Please design one cross member that serves six places in a welded machine bed, 360 a year. It holds two side beams 1,400 mm apart, face to face, and is welded to both. The beams are hollow, 200 high, with walls of 3.

In three places it also carries things on top, flush with the tops of the beams: at each end of the bed a seat 80 wide that runs along it, and near the middle four pads, each 40 x 180, laid across it at a pitch of about 468, the outer two partly on the beams. Those pads hold an air clamp and two support bars. If a heavy window frame came to rest there alone, that would be 2,000 N, spread along the member. In the other three places it ties the beams together; at one of them, two upright bars that help to hold a 30 kg cabinet are also welded to its side, 740 apart.

It will be painted with the bed and stays indoors.

One section does for all six places if it can be turned: flat where something sits on it, on edge elsewhere. A 100 x 50 x 3 hollow section in S235, sawn to 1,400, does this. Flat, it gives a top 100 wide, enough for the 80 seat with room for a weld beside it.

Flat is also the weaker way, so that case is checked. With 2,000 N spread along it and its ends taken as hinged, the moment is 2,000 x 1.4 / 8 = 350 N m and the stress 350,000 / 15,000 = 23 MPa. The sag is just under 1 mm; the welded ends reduce it. On edge the section is three times as stiff.

Both ends are closed by welding, so a 7 mm hole, 40 from one end, lets the air out. There are no other holes, and any piece fits any place. Where it lies flat, the hole must face down: facing up, it would be covered by the seat at either end of the bed.

The model, in CadQuery:

```python
"""Bearer."""

import cadquery as cq

BED_W = 1600
TUBE_W = 100
TUBE_WALL = 3
INNER_W = BED_W - 2 * TUBE_W
BEARER = (100, 50)
VENT_D, VENT_FROM_END = 7, 40  # lets the air out of a tube that is welded shut


def box_tube(w, h, wall, length):
    """A rectangular hollow section along z, about the origin."""
    bore = cq.Workplane("XY").box(w - 2 * wall, h - 2 * wall, length).edges("|Z").fillet(wall)
    return cq.Workplane("XY").box(w, h, length).edges("|Z").fillet(2 * wall).cut(bore)


def make_vented_tube(w, h, length, wall=TUBE_WALL):
    vent = (
        cq.Workplane("XZ", origin=(0, h / 2, length / 2 - VENT_FROM_END))
        .circle(VENT_D / 2)
        .extrude(wall)
    )
    return box_tube(w, h, wall, length).cut(vent)


result = make_vented_tube(*BEARER, INNER_W)
```
